Hollow shaft of a robot joint's motor: 4.6 N m peak, 2,020 rpm. Positions in mm from the front bearing's rear face, rearward positive.

- Bearings 30 × 42 × 7 at −7 to 0 and 47.5 to 54.5. The front one is held both ways against 207 N, by a 1.5 mm snap ring ahead of it.
- Seal lips: Ø26 at −47, Ø30 at about −11.5.
- Wave generator, −44 to −31: bore Ø28 with two flats 27.14 apart, pressed on from the front.
- Magnet rotor, bonded: bore Ø33.56, 11 to 39.
- Brake: a loose collar of Ø30.06 bore from 54.5 to 57.5, against the rear bearing; disc springs of Ø30.5 bore from 57.5; two plates with flatted bores, 28.2 across, between 62 and 69.6; a 1.5 mm circlip at 70.1.
- Encoder hub, bore Ø30.04, stops on the rear end at 76.
- A Ø20 tube passes through; its bush, Ø23 × 10, sits in the rear end.
- 400 a year.

Everything threads on from one end or the other, so the diameters step up to the middle: 26, 28, 30, 33.5, then 30 again. From 28 mm up, each step is a shoulder that a neighbour stops on, and a 36.5 mm collar locates the magnets. The through bore is 21 mm, clear of the tube, opened to 23 mm for the bush.

Torque hardly loads it: 4.6 N m × 14 mm / 41,250 mm⁴ is 1.6 MPa. The flats are the hard-worked places. The wave generator's are only 0.45 mm deep, about 7 mm wide and 13 mm long, and see some 45 MPa at their edges, reversing. That, and two seal lips, ask for 42CrMo4.

A second pair of flats, 28 mm across, runs from the brake to the rear end. Grooves of Ø29 and Ø28.6 take the snap ring and circlip.

It is turned and reamed, and the flats are milled. The two seal tracks are induction hardened to at least 45 HRC, as the lips rub at up to 3.2 m/s. Then it is ground, since the bearing seats have only 0.005 mm of radial interference.

The front end has a polished radius of 0.8 mm, which starts at Ø24.4. The free lip of a Ø26 seal is about 1 mm smaller than its shaft, and would catch, out of sight, on a 0.3 mm chamfer, which starts at Ø25.4. And where a ground seat runs square into its shoulder, the wheel leaves a radius that would hold the neighbour off, so the seats have reliefs 2 mm wide and 0.2 mm deep at −31, 0 and 47.5. The one at −31 narrows the last 2 mm of the wave generator's flats to 5.4 mm, so their edges see some 45 MPa instead of 40, which the steel bears. The Ø30 lip passes the step at −31 on a thin fitting sleeve.

CAD program (CadQuery, mm):

```python
"""Large motor shaft. Z runs rearward from the joint's centre; the brief's zero, the front bearing's rear face, lies at z = -28.5."""

import cadquery as cq

GROUND_GRIP = 0.015  # interference of a press fit on a ground seat, on the radius
BEARING_GRIP = 0.005  # k5
LEAD = 0.5  # lead-in chamfer
NOSE_ROUND = 0.8  # polished; the nose seal's free lip, about 25 across, starts on it
RELIEF_WIDTH, RELIEF_DEPTH = 2, 0.2  # room for the grinding wheel's edge where a seat meets its shoulder
BEARING_WIDTH = 7
SEAL_WIDTH = 4
CAM_SHOULDER, CAM_FLAT = 1, 0.45  # the wave generator's seat: its shoulder, and the depth of its two flats
SPRING_ROOM = 0.7
BEARING_SHOULDER = 1.8
RETAINER = 2
MOTOR_HUB_BORE = 4.2
LINING = 0.8
SPRING_PACKS, SPRING_RISE, SPRING_PRESS = 3, 0.35, 0.15  # the rise is what is left of each cone when fitted
CLUTCH_SHIM = 0.5  # picked from 0.1 to 1.2 to the measured stack; the slip torque is then proved with a torque wrench
BUSH_LENGTH = 10


class Circlip:
    """DIN 471, or a plain snap ring without lugs, with its groove."""

    def __init__(self, thickness, groove_d, groove_width):
        self.thickness, self.groove_d, self.groove_width = thickness, groove_d, groove_width


class Module:
    """One size of joint. Z runs along its axis toward the cap, X along its neck; the origin is where the two cross."""

    def __init__(self, *, mouth, band, screw, disc, gear_length, cam_width, stator_length, end_turn, shaft_r, nose_r, flat_r, bush_r,
                 axle_r, snap_ring, brake_thickness, brake_plate, circlip, springs, spring_thickness):
        self.shaft_r, self.nose_r, self.flat_r, self.bush_r = shaft_r, nose_r, flat_r, bush_r
        self.snap_ring, self.circlip = snap_ring, circlip
        self.rotor_seat_r = shaft_r + 1.75
        self.cam_r = shaft_r - CAM_SHOULDER
        self.shaft_bore_r = axle_r + 0.5
        socket = band - 2
        edge = -mouth - band
        floor = edge + socket
        self.gear_front = floor + disc
        self.nose_seal_z = self.gear_front - SEAL_WIDTH
        gear_back = self.gear_front + gear_length
        self.cam_back = self.gear_front + 1 + cam_width
        ledge = gear_back + screw
        self.front_bearing_z = ledge - BEARING_WIDTH - RETAINER
        stator_front = ledge + 2
        stator_back = stator_front + stator_length
        self.stack_front = stator_front + end_turn
        self.rear_wall = stator_back + 1.5
        boss_top = self.rear_wall + BEARING_WIDTH + SPRING_ROOM + BEARING_SHOULDER
        self.collar_top = boss_top + 0.5
        spring_pack = springs * spring_thickness + SPRING_RISE
        clutch_z = self.collar_top + SPRING_PACKS * spring_pack - SPRING_PRESS
        brake_z = clutch_z + brake_plate + LINING
        clutch_top = brake_z + brake_thickness + LINING + brake_plate
        self.circlip_z = clutch_top + CLUTCH_SHIM
        self.shaft_end = self.circlip_z + circlip.thickness + 0.2 + MOTOR_HUB_BORE


LARGE = Module(
    mouth=80.5, band=14, screw=5, disc=9,
    gear_length=42, cam_width=13,
    stator_length=42, end_turn=7,
    shaft_r=15, nose_r=13, flat_r=14, bush_r=11.5, axle_r=10,
    snap_ring=Circlip(1.5, 29, 1.6),  # the gear thrusts with 207 N either way, so the front bearing is held both ways
    brake_thickness=2, brake_plate=2, circlip=Circlip(1.5, 28.6, 1.6),
    springs=2, spring_thickness=0.6)  # the brake slips at 3.8 N m, 385 at the joint
SIDES = (-1, 1)


def relief(r, shoulder, out):
    """From a ground seat down into its relief and along to the shoulder; out is the seat's side of the shoulder."""
    start = shoulder + out * RELIEF_WIDTH
    return [(r, start), (r - RELIEF_DEPTH, start), (r - RELIEF_DEPTH, shoulder)]


def motor_shaft_profile(s):
    shoulder = s.front_bearing_z + BEARING_WIDTH
    nose, front, cam_r, r = s.nose_seal_z + 0.5, s.gear_front + 1, s.cam_r + GROUND_GRIP, s.shaft_r + BEARING_GRIP
    return [(s.shaft_bore_r, nose), (s.nose_r, nose), (s.nose_r, front),
            (cam_r - 0.3, front), (cam_r, front + LEAD), *relief(cam_r, s.cam_back, -1), (r - 0.15, s.cam_back), (r, s.cam_back + LEAD),
            *relief(r, shoulder, -1), (s.rotor_seat_r, shoulder), (s.rotor_seat_r, s.stack_front - 2), (s.rotor_seat_r + 1.5, s.stack_front - 2),
            (s.rotor_seat_r + 1.5, s.stack_front), (s.rotor_seat_r, s.stack_front), (s.rotor_seat_r, s.rear_wall - LEAD),
            (s.rotor_seat_r - 0.3, s.rear_wall), *relief(r, s.rear_wall, 1)[::-1], (r, s.shaft_end - LEAD), (r - 0.3, s.shaft_end),
            (s.bush_r + 0.3, s.shaft_end), (s.bush_r, s.shaft_end - LEAD), (s.bush_r, s.shaft_end - BUSH_LENGTH), (s.shaft_bore_r, s.shaft_end - BUSH_LENGTH)]


def shaft_grooves(s):
    """By what lies in each, as (radius, from, to)."""
    top = s.circlip_z + s.circlip.thickness
    front = s.front_bearing_z - s.snap_ring.thickness
    return {"circlip": (s.circlip.groove_d / 2, top - s.circlip.groove_width, top),
            "snap ring": (s.snap_ring.groove_d / 2, front, front + s.snap_ring.groove_width)}


def shaft_flats(s):
    """Pairs of flats, as (half the width across, from, to): one drives the wave generator, one the brake's plates."""
    return [(s.cam_r - CAM_FLAT, s.gear_front, s.cam_back), (s.flat_r, s.collar_top, s.shaft_end + 1)]


s = LARGE

shaft = (
    cq.Workplane("XZ")
    .polyline(motor_shaft_profile(s)).close()
    .revolve(360, (0, 0, 0), (0, 1, 0))
    .faces("<Z").edges(cq.selectors.RadiusNthSelector(-1)).fillet(NOSE_ROUND)
)

for groove_r, start, end in shaft_grooves(s).values():
    groove = cq.Workplane("XY", origin=(0, 0, start)).circle(s.shaft_r + 1).circle(groove_r).extrude(end - start)
    shaft = shaft.cut(groove)

for half, start, end in shaft_flats(s):
    flats = (
        cq.Workplane("XY", origin=(0, 0, start))
        .pushPoints([(side * (half + 1), 0) for side in SIDES])
        .box(2, 2 * s.shaft_r, end - start, centered=(True, True, False))
    )
    shaft = shaft.cut(flats)

result = shaft
```
